Design the underside of a drone's rear arm. It completes the arm's hollow section and carries the motor's speed controller, which needs cooling air.

Datum: x outward from where the hub's root cover ends, z up from the arm's middle plane. The upper shell meets it at z = -6; inside, the shell's flanks are about 34.9 mm apart. It has bosses for 2.2 mm tapping screws at x = 8 and 91, y = ±10.5, and at x = 135, y = 0. The motor is at x = 123 and pushes up with 6.3 N.

The hub bears on the root from below at z = -8.5, back to x = -51.5, and two 5 mm sleeves pass through at x = -35.5, y = ±7. The controller is 34 x 20 x 7 mm, centred at x = 57, and must stay above z = -6. A folded leg lies below, so keep above z = -12. We need 4,000 a year, for dry weather use.

The cover's job is to close the shell's section, so it is screwed down along its length and clamped at the root. I mould it in glass-filled nylon, PA6-GF30, with 1.2 mm walls. It is only 5.8 mm deep, and everything in it opens up or down, so the mould needs no slides.

The controller rests on ribs that end level with the seam: two across, 30 mm apart, and two along, 14 mm apart. That leaves about 4.6 mm of air beneath it, fed by five slots of 9 x 2.5 mm between the long ribs.

Four tabs stand 2 mm above the seam on the ends of the cross ribs. They fit inside the shell's flanks with about 0.2 mm of play and line the halves up before the screws go in. The screw heads sit in 4.8 mm wells, on 1.4 mm of material. Round the sleeves, posts pass the hub's clamping force up to the shell.

The part in CadQuery (millimetres):

```python
"""Rear arm cover."""

import math
import cadquery as cq

ARM_WALL = 1.2
RIB = 1.2
ARM_CORNER = ARM_WALL / 2
DRAFT, DEEP_DRAFT, SHUT_DRAFT = 1, 0.6, 4  # degrees: as a rule, on deep walls and pins, and where steel shuts on steel
TAPPING_CLEAR = 2.5
TAPPING_WELL = 4.8
SLEEVE_HOLE = 5.15
ARM_LENGTH, BOLT_BACK = 123, 35.5  # from the end of the hub's root cover: out to the motor, and back to the bolts
ARM_ROWS = [(-100, 18.7, -11.8), (-70, 18.7, -11.8), (-45, 18.6, -11.8), (-20, 18.3, -11.4),
            (0, 18, -10.4)]  # from the motor: half width, bottom; the first holds back to the root
ARM_SEAM, ARM_FULL = -6, 2.3  # a shell and a shallow cover meet low on the flanks; how full the section of the cover is
ROOT_Z, ROOT_TAIL = 8.5, 16  # the flats that the hub clamps from above and below, and their length behind the bolts
POST_D = 7.8  # the posts between the flats
BOLT_PITCH = 14  # side by side, against sway; the leads pass between them
ARM_SCREW_X, ARM_SCREW_Y, ARM_SCREW_GRIP = (8, -32, 12), 10.5, 1.4  # from the end of the hub's root cover a pair, from the motor a pair and one in the nose
ESC_X = -66
ESC_RAILS, ESC_RIBS, ARM_TAB, ARM_VENT = 14, 30, (3, 2), (9, 2.5, 5.5)  # ribs under it, the tabs on their ends, and five slots for air


def lean(depth, draft=DRAFT):
    return abs(depth) * math.tan(math.radians(draft))


def peg(d, narrow, wide, at, draft=DRAFT):
    """Moulded bosses or holes: d across at the height narrow, and wider toward the height wide."""
    (z0, r0), (z1, r1) = sorted(((narrow, d / 2), (wide, d / 2 + lean(wide - narrow, draft))))
    cone = cq.Solid.makeCone(r0, r1, z1 - z0, cq.Vector(0, 0, z0), cq.Vector(0, 0, 1))
    return cq.Workplane("XY").pushPoints(at).eachpoint(lambda loc: cone.moved(loc))


def wedge(x0, x1, y0, y1, narrow, wide, draft=DRAFT):
    """A moulded pad, rib or pocket: its sizes hold at the height narrow, and it widens down to the height wide."""
    out = lean(wide - narrow, draft)
    return (
        cq.Workplane("XY", origin=((x0 + x1) / 2, (y0 + y1) / 2, wide))
        .rect(x1 - x0 + 2 * out, y1 - y0 + 2 * out)
        .extrude(narrow - wide, taper=draft)
    )


def quarter(x, half, base, crown):
    """One side of the cover's section across x: from the flank, which has draft, to the crown."""
    high, flat = crown - base, 0.3
    shape = [(round(math.cos(t), 9) ** (2 / ARM_FULL), math.sin(t) ** (2 / ARM_FULL))
             for t in map(math.radians, (0, 5, 15, 30, 45, 60, 75, 85, 90))]
    steps = [0.0]
    for a, b in zip(shape, shape[1:]):
        steps.append(steps[-1] + math.hypot(b[0] - a[0], (b[1] - a[1]) * flat))
    points = [cq.Vector(x, (half - lean(high * up, 1.5 * DRAFT)) * out, base + high * up) for out, up in shape]
    tangents = [cq.Vector(0, -lean(high, 1.5 * DRAFT) / flat, high / flat), cq.Vector(0, -half, 0)]
    return cq.Edge.makeSpline(points, tangents=tangents, parameters=steps, scale=False)


def arch_of(side):
    """The closed section of a shell from one side of it."""
    other = side.mirror("XZ")
    return cq.Wire.assembleEdges([side, other, cq.Edge.makeLine(other.startPoint(), side.startPoint())])


def arm_solid(wall=0):
    """The outside of the cover or, with a wall, the room in it; both run a little past the seam."""
    start, end = -tail - 4, ARM_LENGTH + ARM_ROWS[0][0]
    steps = round((end - start) / 13)
    rows = [(start + (end - start) * k / steps - ARM_LENGTH, *ARM_ROWS[0][1:]) for k in range(steps + 1)]
    for a, b in zip(ARM_ROWS, ARM_ROWS[1:]):
        rows += [tuple((u + v) / 2 for u, v in zip(a, b)), b]
    sides = [quarter(ARM_LENGTH + x, half - wall, ARM_SEAM + 0.25, bottom + wall) for x, half, bottom in rows]
    last = sides[-1]
    middle = cq.Vector(ARM_LENGTH, 0, last.startPoint().z)
    profile = cq.Wire.assembleEdges(
        [last, cq.Edge.makeLine(last.endPoint(), middle), cq.Edge.makeLine(middle, last.startPoint())]
    )
    nose = cq.Solid.revolve(cq.Face.makeFromWires(profile), 180.0, middle, middle + cq.Vector(0, 0, -1))
    skin = cq.Solid.makeLoft([arch_of(side) for side in sides]).Faces() + nose.Faces()
    shell = cq.Shell.makeShell([face for face in skin if abs(face.Center().x - ARM_LENGTH) > 0.1])
    return cq.Workplane(obj=cq.Solid.makeSolid(shell).fix())


tail = BOLT_BACK + ROOT_TAIL
esc = ARM_LENGTH + ESC_X
bolts = [(-BOLT_BACK, way * BOLT_PITCH / 2) for way in (1, -1)]

# Where the cover is screwed to its shell
root, before, nose_x = ARM_SCREW_X
screws = [(x, way * ARM_SCREW_Y) for x in (root, ARM_LENGTH + before) for way in (1, -1)] + [(ARM_LENGTH + nose_x, 0)]

# The outside, up to the seam
over_flat = (
    wedge(-80, 0, -40, 40, -ROOT_Z, -20, draft=SHUT_DRAFT)
    .edges(">Z").edges(">X").fillet(ARM_CORNER)
)
past_seam = cq.Workplane("XY", origin=(40, 0, ARM_SEAM)).box(300, 80, 60, centered=(True, True, False))
outside = (
    arm_solid()
    .cut(past_seam)
    .cut(over_flat)
    .cut(wedge(-80, -tail, -40, 40, ARM_SEAM + 1, -20, draft=SHUT_DRAFT))
    .cut(peg(TAPPING_WELL, ARM_SEAM - ARM_SCREW_GRIP, ARM_SEAM - 10, screws))
)

# The ribs under the speed controller
ribs = None
for side in (1, -1):
    x, y = esc + side * ESC_RIBS / 2, side * ESC_RAILS / 2
    across = wedge(x - RIB / 2, x + RIB / 2, -30, 30, ARM_SEAM + 3, ARM_SEAM - 10, draft=DEEP_DRAFT)
    along = wedge(esc - ESC_RIBS / 2, esc + ESC_RIBS / 2, y - RIB / 2, y + RIB / 2,
                  ARM_SEAM + 3, ARM_SEAM - 10, draft=DEEP_DRAFT)
    pair = across.union(along)
    ribs = pair if ribs is None else ribs.union(pair)


def at_root(edge):
    """The skin's edges around the flat at the root."""
    at = edge.positionAt(0.5)
    return edge.geomType() != "LINE" and at.x < ARM_WALL + 1 and at.z < -(ROOT_Z - ARM_WALL - 0.01)


def at_ribs(edge):
    """The feet of the ribs on the skin, without the skin's own seam along the middle."""
    at = edge.positionAt(0.5)
    return edge.geomType() != "LINE" and at.z < ARM_SEAM and abs(at.x - esc) < ESC_RIBS / 2 + 1 and abs(at.y) > 1


# The room in the cover, with the holes that open from it
inside = arm_solid(ARM_WALL).cut(
    wedge(-80, ARM_WALL, -40, 40, -(ROOT_Z - ARM_WALL), -20, draft=SHUT_DRAFT)
)
inside = inside.edges().filter(at_root).fillet(ARM_CORNER)
inside = inside.cut(ribs)
inside = inside.edges().filter(at_ribs).fillet(ARM_CORNER)

screw_holes = (
    cq.Workplane("XY", origin=(0, 0, ARM_SEAM - 3))
    .pushPoints(screws).circle(TAPPING_CLEAR / 2).extrude(5)
)
vents = (
    cq.Workplane("XY", origin=(esc, 0, ARM_SEAM - 11))
    .rarray(ARM_VENT[2], 1, 5, 1)
    .box(ARM_VENT[1], ARM_VENT[0], 10, centered=(True, True, False))
)
inside = (
    inside
    .cut(peg(POST_D, ARM_SEAM + 2, -40, bolts, draft=DEEP_DRAFT))
    .cut(peg(TAPPING_WELL + 2 * ARM_WALL, ARM_SEAM + 2, ARM_SEAM - 10, screws))
    .union(screw_holes)
    .union(vents)
    .union(peg(SLEEVE_HOLE, -(ROOT_Z + 1), ARM_SEAM + 2, bolts, draft=DEEP_DRAFT))
)

arm = outside.cut(inside)

# The tabs stand on the cover's ribs, and locate the shell by its flanks
flank, (width, high) = ARM_ROWS[2][1] - ARM_WALL - 0.15, ARM_TAB
for x in (esc + ESC_RIBS / 2, esc - ESC_RIBS / 2):
    for side in (1, -1):
        y0, y1 = sorted((side * (flank - width), side * (flank - 0.05)))
        arm = arm.union(wedge(x - RIB / 2 + 0.04, x + RIB / 2 - 0.04, y0, y1, ARM_SEAM + high, ARM_SEAM - 0.3))

result = arm
```
